- Guides a spring-loaded plunger that locks folding legs under a cast aluminium base. Heights count from the seat on the base.
- Base: M18×1.5 through hole, from the seat down to −13. A 22 mm recess surrounds the first 11 mm above the seat.
- Plunger: 12 mm across up to −5, then 8.4 mm up to a shoulder at 6, then a 6 mm stem. It lifts 23 mm and must stop there.
- Spring: 11.4 mm outside, standing on the plunger at −5; 34 mm long when locked, 11 mm when lifted.
- An 11 mm pull knob on the stem comes to rest at 32.
- Worst load: 14 kN sideways from the plunger, near the lower end.
- Mud and water; 400 a year.

The job is a guide, a spring housing and an end stop on one axis, so I turn it in one piece from stainless 303 bar.

The M18×1.5 shank is 12.5 mm long and ends just inside the base's underside, so the plunger is guided right down to the legs. The plunger's full diameter ends at −5, so it bears on the lowest 7.5 mm: 14000 / (12 × 7.5) = 156 MPa on average, and more at the lower edge, with the base's metal behind the thread.

The 12.2 mm bore takes plunger and spring. It ends at 29 under a 3 mm cap with a 6.2 mm hole for the stem. The cap's underside holds the spring and stops the plunger's shoulder after 23 mm; its top stops the knob.

The head is 21 mm across to enter the 22 mm recess. Above the recess, the last 8 mm has two flats, 19 mm apart, for a spanner.

The model, in CadQuery:

```python
"""Lock body."""

import cadquery as cq

PLATE_Z = 52
LOCK_Z = 65
LOCK_D, LOCK_H, LOCK_FLATS, LOCK_FLATS_L = 21, 32, 19, 8
LOCK_THREAD, LOCK_THREAD_L, LOCK_BORE, LOCK_GUIDE, LOCK_CAP = 18, LOCK_Z - PLATE_Z - 0.5, 12.2, 6.2, 3


def beside_flats(across, z):
    """What two flats take off a round, from z upward."""
    return (
        cq.Workplane("XY", origin=(0, 0, z))
        .pushPoints([(side * (across + 5) / 2, 0) for side in (-1, 1)])
        .box(5, 2 * across, 2 * across, centered=(True, True, False))
    )


# It ends 0.5 inside the underside of the base's plate, and guides the plunger down to the legs
relief = LOCK_THREAD / 2 - 1
body = (
    cq.Workplane("XZ")
    .polyline([
        (LOCK_BORE / 2, -LOCK_THREAD_L),
        (LOCK_THREAD / 2 - 0.9, -LOCK_THREAD_L),
        (LOCK_THREAD / 2, -LOCK_THREAD_L + 0.9),
        (LOCK_THREAD / 2, -2.5),
        (relief, -2.5),
        (relief, 0),
        (LOCK_D / 2, 0),
        (LOCK_D / 2, LOCK_H - 1),
        (LOCK_D / 2 - 1, LOCK_H),
        (LOCK_GUIDE / 2, LOCK_H),
        (LOCK_GUIDE / 2, LOCK_H - LOCK_CAP),
        (LOCK_BORE / 2, LOCK_H - LOCK_CAP),
    ])
    .close()
    .revolve(360, (0, 0), (0, 1))
    .cut(beside_flats(LOCK_FLATS, LOCK_H - LOCK_FLATS_L))
)

result = body
```
